- Job: hold a drone's folded front right arm during transport, released by hand.
- Datum: body centre in the arm plane; x right, y to the tail, z up.
- The arm is a 32 mm tube. Folded, its axis passes (212, -10, 77), rises 24° toward the tail and runs 3° inward. It arrives from outside, moving inward and down, about 4° off level.
- A glued-in 3 mm rubber cord, 65 mm long, is to grip the tube.
- The clip stands between two plates with inner faces at z = ±24. The upper plate ends at x = 133 and has a 3.4 mm hole at x = 127. The lower one ends at x = 150, with holes at x = 120 and 145. All are at y = -10.
- A wall ends at x = 113; another clip begins at y = 1.
- The arm weighs 1.8 kg and leans in with only a few newtons; van shocks come on top.
- 100 a year.

The tube crosses the clip at a slant, so the seat is an oblique bore with a curved groove sunk in it. A mould would need loose cores for that. Powder-printed PA12 makes it directly. The throat is 0.2 mm wider than the tube on each side, so the nylon needn't spring: the cord gives.

The root fills the 48 mm between the plates, with one screw pilot above and two below. The stalk is 30 mm wide and leans 51° from level. It leaves the root at x = 134.6, just clear of the upper plate's edge.

The body is 12 mm thick, pocketed from both sides to a 3 mm web with 2 mm ribs, and solid round the screws. The jaws reach 8 mm past the tube's axis. The seat has 0.1 mm of play, so the cord does the gripping. Its groove runs round 208°, so the cord's ends lie beyond the tube's middle and the tube snaps in between them.

That grip alone is too weak for a van. The arm's centre of mass lies about 380 mm from the hinge's pin and the clip 170 mm, so a sideways jolt of 1 g pulls the tube outward with 1.8 × 9.81 × 380 / 170 = 39 N. The cord's ends press on it with only some 5 to 10 N each, so by estimate it slips out at 10 to 20 N. So for transport a bought 25 mm polyester strap with a cam buckle, rated for 1000 N, is drawn hand-tight round both folded front arms and opened by hand. It lies on the nose side of their clips, where the tubes are bare, and both its runs pass over the canopy. The loop measures about 0.97 m, so each drone gets a strap of 1.3 m. It sits some 20 mm nearer the pin than the clip and takes 1.8 × 9.81 × 380 / 150 = 45 N at 1 g. The clip on the other side then carries both arms, 2 × 39 = 78 N, which bends its stalk at the upper plate, 53 mm lower, with some 5 MPa; PA12 bears about 45.

The part in build123d (millimetres):

```python
"""Upper clip right, drawn from the folded tube's axis in the middle of the clip: x right, y up, z to the nose.

ARM_Z is the arm plane's height above the ground.
The cord holds the arm at rest; in a van a strap round both front arms keeps the tube in.
"""

import math
from build123d import *

ARM_Z = 357
PILOT_D, PILOT_DEPTH = 2.3, 9  # for 2.9 tapping screws in nylon
FRAME_GAP = 48
FLOOR_Z, DECK_Z = ARM_Z - FRAME_GAP / 2, ARM_Z + FRAME_GAP / 2  # inner faces of the plates
WALL_X = 113
FACE_U = 280
HINGE_LEAN, FOLD = 13, {-1: 136, 1: 123}  # front arms fold back and up, rear arms forward and down
PIN_SKEW = 9  # the pin also leans along the arm: the arm arrives nearly level at its clip, and its weight leans it in
PIN_X = 23
PIN_Z = -23
TUBE_D = 32
CLIP_Y, CLIP_R, CLIP_JAW, CLIP_STALK = {1: -10, -1: 7}, {1: 27, -1: 30}, {1: 8, -1: 10}, {1: 30, -1: 37}
CLIP_T, CLIP_SLANT, CLIP_NECK_R, CLIP_TIP_R = 12, 51, 12, 2
CLIP_RIB, CLIP_WEB, CLIP_RIB_PITCH, CLIP_RIB_ANGLE, CLIP_SPOKES, CLIP_SEAT_RIM = 2, 3, 24, 100, (120, 180, 240), (20, 22)
CLIP_PLAY, CLIP_LAND, CLIP_TRACK = 0.1, 0.3, {1: 4, -1: 6}  # the tube comes in so many degrees off level
CORD_D, CORD_GROOVE, CORD_SQUEEZE, CORD_WRAP = 3, 3.05, 0.3, 208  # a rubber cord sunk in the seat grips the tube, which squeezes its ends by 0.8 as it passes
CLIP_TAB_X = {1: 133, -1: 150}
CLIP_SCREWS = {1: (127,), -1: (120, 145)}


class Bore(BasePartObject):
    """A plain hole down from each location."""

    def __init__(self, d, depth):
        super().__init__(Solid.make_cylinder(d / 2, depth, Plane(origin=(0, 0, -depth))), mode=Mode.SUBTRACT)


def facing(point, normal):
    return Location(Plane(origin=point, z_dir=normal))


def polar(r, angle):
    return (r * math.cos(math.radians(angle)), r * math.sin(math.radians(angle)))


def point(place, *at):
    return tuple(round(v, 3) for v in (place * Pos(*at)).position)


def way(place, *along):
    return tuple(round(v, 5) for v in ((place * Pos(*along)).position - place.position).normalized())


def arm_frame(sx, sy):
    return Pos(0, 0, ARM_Z) * Rot(0, 0, math.degrees(math.atan2(sy, sx)))


def hinge_frame(sx, sy):
    across, up = polar(1, HINGE_LEAN)
    return arm_frame(sx, sy) * Location(Plane(origin=(FACE_U, 0, 0), x_dir=(0, -sx * sy * across, -sy * up), z_dir=(1, 0, 0)))


def pin_frame(hand):
    """y along the hinge's pin. hand: 1 on the right arms, -1 on the left ones."""
    return Pos(PIN_X, 0, PIN_Z) * Rot(hand * PIN_SKEW, 0, 0)


def folded_frame(sx, sy):
    return hinge_frame(sx, sy) * pin_frame(sx) * Rot(0, FOLD[sy], 0) * pin_frame(sx).inverse()


def clip_seat(up):
    """Where the axis of a folded right arm passes the middle of its clip, and its direction."""
    arm = folded_frame(1, -up)
    start, along = Vector(point(arm, 0, 0, 0)), Vector(way(arm, 0, 0, 1))
    return start + along * ((CLIP_Y[up] - start.Y) / along.Y), along


def clip_frame(sx, up):
    """On the folded tube's axis: x outward, y away from the body."""
    centre = clip_seat(up)[0]
    return Location(Plane(origin=(sx * centre.X, centre.Y, centre.Z), x_dir=(sx, 0, 0), z_dir=(0, -sx * up, 0)))


def clip_outline(up):
    """Head, stalk and root."""
    centre, r, jaw = clip_seat(up)[0], CLIP_R[up], CLIP_JAW[up]
    run, rise = polar(1, CLIP_SLANT)
    near, far = (s * FRAME_GAP / 2 - abs(centre.Z - ARM_Z) for s in (1, -1))
    back = lambda y: ((run * y - r) / rise, y)
    front = lambda y: ((run * y - r + CLIP_STALK[up]) / rise, y)
    wall, toe = WALL_X + 0.5 - centre.X, CLIP_TAB_X[-1] - centre.X
    with BuildSketch() as outline:
        Polygon((wall, far), (toe, far), front(near), front(-r), (jaw, -r), (jaw, r), back(r), back(near), (wall, near), align=None)
        for corner, radius in ((back(r), r), (front(-r), CLIP_NECK_R), ((jaw, r), CLIP_TIP_R), ((jaw, -r), CLIP_TIP_R)):
            fillet(outline.vertices().sort_by_distance((*corner, 0))[0], radius)
    return outline.sketch


def tube_in_clip(up):
    """The tube slants through its clip: its direction, how much longer than wide its section is, and the angle of that length."""
    along = Vector(way(clip_frame(1, up).inverse(), *clip_seat(up)[1]))
    return along, 1 / abs(along.Z), math.degrees(math.atan2(along.Y, along.X))


def clip_mouth(up, less=0):
    """The tube's seat, and the throat that leads into it."""
    along, longer, angle = tube_in_clip(up)
    r = TUBE_D / 2 + CLIP_PLAY - less
    with BuildSketch() as mouth:
        Ellipse(r * longer, r, rotation=angle)
        Rectangle(TUBE_D, 2 * (r + CLIP_PLAY) * math.hypot(1, along.Y / along.Z), rotation=CLIP_TRACK[up], align=(Align.MIN, Align.CENTER))
    return mouth.sketch


def make_clip_cord(up, d=CORD_D):
    """It lines the seat and reaches on past the tube's middle, so that the tube snaps in between its ends."""
    (_, longer, angle), r = tube_in_clip(up), (TUBE_D + CORD_D) / 2 - CORD_SQUEEZE
    with BuildPart() as cord:
        with BuildLine() as path:
            EllipticalCenterArc((0, 0), r * longer, r, start_angle=CLIP_TRACK[up] - angle + 180 - CORD_WRAP / 2, arc_size=CORD_WRAP, rotation=angle)
        with BuildSketch(Plane(origin=path.line @ 0, z_dir=path.line % 0)):
            Circle(d / 2)
        sweep()
    return cord.part


def clip_pockets(up):
    """What lies between the rim and the ribs; the root is solid round its screws."""
    centre, outline = clip_seat(up)[0], clip_outline(up)
    with BuildSketch() as pockets:
        offset(outline, -CLIP_RIB, kind=Kind.INTERSECTION)
        Ellipse(*CLIP_SEAT_RIM, mode=Mode.SUBTRACT)
        Rectangle(TUBE_D, 2 * CLIP_SEAT_RIM[1], align=(Align.MIN, Align.CENTER), mode=Mode.SUBTRACT)
        for angle in CLIP_SPOKES:
            Rectangle(2 * TUBE_D if angle <= 180 else CLIP_R[up] + CLIP_RIB, CLIP_RIB, rotation=angle, align=(Align.MIN, Align.CENTER), mode=Mode.SUBTRACT)
        with Locations(Rot(0, 0, CLIP_SLANT) * Pos(0, CLIP_R[up] - CLIP_STALK[up] / 2)):
            Rectangle(7 * CLIP_RIB_PITCH, CLIP_RIB, align=(Align.MAX, Align.CENTER), mode=Mode.SUBTRACT)
            with Locations(*[(-k * CLIP_RIB_PITCH, 0) for k in range(2, 7)]):
                Rectangle(2 * FRAME_GAP, CLIP_RIB, rotation=CLIP_RIB_ANGLE - CLIP_SLANT, mode=Mode.SUBTRACT)
        with Locations(*[(x - centre.X, up * (z - centre.Z)) for plate, z in ((1, DECK_Z), (-1, FLOOR_Z)) for x in CLIP_SCREWS[plate]]):
            Rectangle(CLIP_T, 2 * (PILOT_DEPTH + CLIP_RIB), mode=Mode.SUBTRACT)
    return [face for face in pockets.faces() if face.area > 20]


sx = 1
up = 1

outline, mouth, pockets, groove = clip_outline(up) - clip_mouth(up, CLIP_LAND), clip_mouth(up), clip_pockets(up), make_clip_cord(up, CORD_GROOVE)
pilots = [clip_frame(1, up).inverse() * facing((x, CLIP_Y[up], z), (0, 0, plate)) for plate, z in ((1, DECK_Z), (-1, FLOOR_Z)) for x in CLIP_SCREWS[plate]]
with BuildPart() as clip:
    extrude(outline, CLIP_T / 2, both=True)
    for s in (1, -1):
        extrude([Pos(0, 0, s * CLIP_WEB / 2) * face for face in pockets], CLIP_T, dir=(0, 0, s), mode=Mode.SUBTRACT)
    extrude(mouth, CLIP_T, dir=tube_in_clip(up)[0], both=True, mode=Mode.SUBTRACT)  # the lands that the tube bears on
    add(groove, mode=Mode.SUBTRACT)
    with Locations(*pilots):
        Bore(PILOT_D, PILOT_DEPTH)
    if sx < 0:
        mirror(about=Plane.XY, mode=Mode.REPLACE)

result = clip.part
```
